This block on a robot's cast aluminium elbow is the fixed half of a crash stop: at either end of the joint's travel a steel crush ring on the upper arm runs into it with up to 25 kN, along the tangent. The elbow has a flat seat with an 8 mm dowel hole, 186 mm from the joint's axis, and an M8 thread 13 mm to each side of it along the tangent. The rings must be met 28 mm from the dowel on both sides, about 7 mm inward of it; they sweep from 6 to 21 mm above the seat, where the arm's own face begins. It is hosed daily, must survive the crash, and 1,200 are needed a year.

The ring is meant to yield, so the block must not. C45 milled from flat bar does that: 56 mm long to put its end faces where the rings arrive, 34 wide and 18 high. That height overlaps the ring by 12 mm and clears the arm by 3. The corners have a 6 mm radius, which leaves 11 mm of flat face on each side of the middle, enough for contact 7 mm off centre.

Two M8 screws at 15 kN each hold 2 × 15 × 0.15 = 4.5 kN by friction. The remaining 20.5 kN goes into an 8 mm dowel between them, in a blind reamed hole. Set 11 mm into the elbow, the dowel presses on the aluminium with 20,500 / (8 × 11) = 233 MPa, above its yield of about 200, so the elbow's hole may stretch and is inspected after a crash.

The screw heads sink 8 mm into counterbores, out of the ring's way. Paint protects the steel.

The model, in OpenSCAD:

```openscad
// Stop block.

$fn = 96;

CLEARANCE = 9;
COUNTERBORE = 15;
STOP_BLOCK = [56, 34, 18];
STOP_SCREWS = 26;
corner_radius = 6;
counterbore_depth = 8;
ream_d = 8;
ream_depth = 10;
eps = 0.01;

// Diameter and full depth of the drilling for a reamed hole.
pilot_d = ream_d - 0.2;
pilot_depth = ream_depth + 1.5;

module outline() {
    offset(r = corner_radius)
        square([STOP_BLOCK[0] - 2 * corner_radius, STOP_BLOCK[1] - 2 * corner_radius], center = true);
}

module screw_hole() {
    translate([0, 0, -1])
        cylinder(d = CLEARANCE, h = STOP_BLOCK[2] + 2);
    translate([0, 0, STOP_BLOCK[2] - counterbore_depth])
        cylinder(d = COUNTERBORE, h = counterbore_depth + eps);
}

module reamed_hole() {
    rotate_extrude()
        polygon([
            [0, -eps],
            [ream_d / 2, -eps],
            [ream_d / 2, ream_depth],
            [pilot_d / 2, ream_depth],
            [pilot_d / 2, pilot_depth],
            [0, pilot_depth + 0.3 * pilot_d]
        ]);
}

difference() {
    linear_extrude(height = STOP_BLOCK[2])
        outline();
    for (x = [STOP_SCREWS / 2, -STOP_SCREWS / 2])
        translate([x, 0, 0])
            screw_hole();
    reamed_hole();
}
```
